A soft rubber boot seals the joystick of an outdoor wheelchair control box. This part holds the boot's flange down and, with the joystick body, clamps the panel. Heights are in mm above the stick's pivot, on its axis.

- Panel: z 10 to 12, with four 6.2 holes on a 35 square.
- Boot: flange 49 square and 3 thick, lying on z 12, to be squeezed to 2.5; four 7.3 holes on the same square; its bellows is 35.6 across and leans with the stick.
- Joystick body: 3.5 thick flange against the panel's underside, with four 3.2 holes on that square.

No fastener may show from above. A push of 200 N down on the stick, up to 18 off the upright axis, hangs on the four points; 100 N sideways acts 49 above the pivot. Rain, −25 to 50 °C, and 5,000 a year.

Since nothing may show on top, the screws come from inside, through the joystick body and up into bosses on this frame. Downward misuse, 18 mm off the axis, puts up to 200 / 4 + 200 × 18 / 49.5 = 123 N on one. A diagonal push of 100 N puts 100 × 39 / 49.5 = 79 N on one. I mould the frame in PA6-GF30, which holds tapping screws well and stays stiff between them.

Each boss has two steps. A 7.8 mm shoulder fills the boot's hole tightly and stands on the panel, so the flange is squeezed by exactly 0.5 mm however hard the screws are driven. Below it a 5.8 mm spigot passes through the panel and stops 0.2 mm short of the joystick body, so the panel is what gets clamped.

The frame is 44 mm square and 3.5 mm high with chamfered edges. Its 36 mm opening widens upward at 10°, which gives the leaning bellows room.

The part in CadQuery (millimetres):

```python
"""Boot frame."""

from math import radians, tan
import cadquery as cq

HEIGHT = 42
WALL = 2.5
CEILING = HEIGHT - WALL
RECESS = 0.5
PILOT = 2.4
PIN_DRAFT = 0.6
FRAME = 44
FRAME_BEVEL = 1.3
PIVOT_Z = 29.5
DECK = CEILING - PIVOT_Z  # the panel's underside, where the joystick body's flange bears
PAD_Z, PAD_T, PAD_SQUEEZE, FRAME_T, FRAME_OPENING = HEIGHT - RECESS - PIVOT_Z, 3, 0.5, 3.5, 36
FRAME_Z = PAD_Z + PAD_T - PAD_SQUEEZE
MOUNT, MOUNT_SHOULDER, MOUNT_SPIGOT = 35, 7.8, 5.8
MOUNTS = [(i * MOUNT / 2, j * MOUNT / 2) for i in (-1, 1) for j in (-1, 1)]
PLAY = 0.2


def level(z):
    return cq.Workplane("XY", origin=(0, 0, z))


def pegs(places, d, start, end, taper=0.0):
    """Round bosses or holes from one height to another: d across at the first, narrowing by the taper."""
    far = d / 2 - abs(end - start) * tan(radians(taper))
    peg = (
        cq.Workplane("XZ")
        .polyline([(0, start), (d / 2, start), (far, end), (0, end)])
        .close()
        .revolve(360, (0, 0, 0), (0, 1, 0))
        .val()
    )
    return cq.Workplane("XY").pushPoints(places).eachpoint(lambda loc: peg.moved(loc))


top = FRAME_Z + FRAME_T

# rounds the corners
outline = cq.Sketch().rect(FRAME + 0.2, FRAME + 0.2).vertices().fillet(1.2)
rounded = level(FRAME_Z).placeSketch(outline).extrude(FRAME_T, taper=1)

frame = (
    level(FRAME_Z)
    .rect(FRAME, FRAME)
    .extrude(FRAME_T, taper=1)
    .faces(">Z")
    .edges()
    .chamfer(FRAME_BEVEL)
    .intersect(rounded)
    .cut(pegs([(0, 0)], FRAME_OPENING, FRAME_Z, top, -10))
    .union(pegs(MOUNTS, MOUNT_SHOULDER, FRAME_Z, PAD_Z, 1))  # these stand on the case and limit the squeeze of the boot
    .union(pegs(MOUNTS, MOUNT_SPIGOT, PAD_Z, DECK + PLAY, 1))
    .cut(pegs(MOUNTS, PILOT, DECK, top - 1, PIN_DRAFT))
)

result = frame
```
